The front idler of a robot's track has to move fore and aft against a spring. Design the bar that carries it. Datum: the idler's axis, and the line of sliding; x runs rearward.

- Guide: two plastic liners with 25.2 mm square holes, 16 mm long and 66 mm apart. The front one's centre is at x 119 with the idler fully forward and x 36 fully back.
- Idler: a 25 mm hollow axle, held by an M8 screw from the hull side. It enters 5.5 mm deep into a face 16 mm outboard of the line. The wheel's middle is 42 mm outboard.
- Back stop: a 4 mm rubber pad with a 25 mm square hole, glued on facing rearward at x 17.
- Spring seat: a 25.2 mm square socket over the bar's end, from x 204 to 212, drawn up by an M10 × 1 stud.

The idler may be knocked upward with 250 N. Grit, water; ten a year.

The liners ask for a 25 mm square bar. I mill it from 6061 with a 32 mm square head, so the step behind the head gives the rubber pad a 3.5 mm shoulder all round.

A slot in the back, 16 mm wide and 22 mm deep, takes out 149 g, over a third of the weight. It leaves a 3 mm web between two 4.5 mm lands, which keep the metal at top and bottom, where an upward knock loads it. Fully forward that is 250 × 119 / 2,003 = 15 MPa. The wheel's offset also twists the bar with 10.5 N m, about 28 MPa in the open section, which is still low.

The slot stops 26 mm from the rear end, so the M10 × 1 thread, 18 mm deep, sits in solid metal.

In the head, a 25 mm seat 6 mm deep takes the idler's axle. The M8 screw's head is sunk into the back, clear of the hull. The bar is anodised to stand grit in the liners.

The model, in build123d:

```python
"""Slide bar."""

from build123d import *

THREAD_PITCH = {2.5: 0.45, 3: 0.5, 4: 0.7, 5: 0.8, 6: 1, 8: 1.25, 10: 1, 12: 1, 16: 1, 20: 1, 22: 1}  # fine from M10
CLEAR = {2.5: 2.9, 3: 3.4, 4: 4.5, 5: 5.5, 6: 6.6, 8: 9, 10: 10.5}
HEAD_ROOM = {3: (6.2, 3.3), 4: (7.6, 4.4), 5: (9.2, 5.4), 6: (11, 6.4), 8: (14, 8.4)}
BEARINGS = {"608": (8, 12.5, 13, 22), "6804": (20, 23.8, 24.3, 32), "6805": (25, 28.8, 29.3, 37)}
LEAD = 0.5
SLIDE_Z = 93
BAR_W = 25
BAR_HEAD_W = 32
IDLER = (-83, SLIDE_Z)
BAR_HEAD_REACH = 17
IDLER_SEAT_DEPTH = 6
BAR_SLOT_W = 16  # the lands beside it run on the liners' flats
SEAT_X = 121
SEAT_SOCKET = 8
ROD_STUD = 10
UP, DOWN = (0, 0, 1), (0, 0, -1)
HANG = (Align.CENTER, Align.CENTER, Align.MAX)


def facing(way, points, z=None):
    """Places on a face that looks that way."""
    return [Plane(p if z is None else (*p[:2], z), z_dir=way).location for p in points]


def drill(places, d, depth, lead=0):
    with Locations(*places):
        Cylinder(d / 2, depth, align=HANG, mode=Mode.SUBTRACT)
        if lead:
            Cone(d / 2, d / 2 + lead, lead, align=HANG, mode=Mode.SUBTRACT)


def tap(places, d, depth):
    """A blind tapped hole, with its core two pitches deeper."""
    drill(places, d, depth)
    drill(places, d - THREAD_PITCH[d], depth + 2 * THREAD_PITCH[d])


def counterbore(places, d, depth, sunk=0):
    drill(places, CLEAR[d], depth)
    drill(places, HEAD_ROOM[d][0], HEAD_ROOM[d][1] + sunk)


BAR_END = SEAT_X + SEAT_SOCKET - IDLER[0]

with BuildPart() as bar:
    with BuildSketch() as head:
        half = [(-BAR_HEAD_REACH, BAR_HEAD_W / 2), (BAR_HEAD_REACH, BAR_HEAD_W / 2), (BAR_HEAD_REACH, BAR_W / 2), (BAR_END, BAR_W / 2)]
        Polygon(*half, *[(x, -y) for x, y in half[::-1]], align=None)
        fillet(head.vertices().group_by(Axis.X)[0], 2)
    extrude(amount=BAR_HEAD_W / 2, both=True)
    with Locations(*[(BAR_HEAD_REACH, 0, s * BAR_HEAD_W / 2) for s in (-1, 1)]):
        Box(BAR_END, BAR_HEAD_W, BAR_HEAD_W - BAR_W, align=(Align.MIN, Align.CENTER, Align.CENTER), mode=Mode.SUBTRACT)
    with BuildSketch(Plane.XY.offset(-BAR_W / 2)):  # lightening slot in the back
        with Locations((BAR_END / 2, 0)):
            SlotOverall(BAR_END - 52, BAR_SLOT_W)
    extrude(amount=BAR_W - 3, mode=Mode.SUBTRACT)
    drill(facing(UP, [(0, 0)], BAR_HEAD_W / 2), BEARINGS["6805"][0], IDLER_SEAT_DEPTH, LEAD)
    counterbore(facing(DOWN, [(0, 0)], -BAR_HEAD_W / 2), 8, BAR_HEAD_W)
    tap(facing((1, 0, 0), [(BAR_END, 0, 0)]), ROD_STUD, 18)

result = bar.part
```
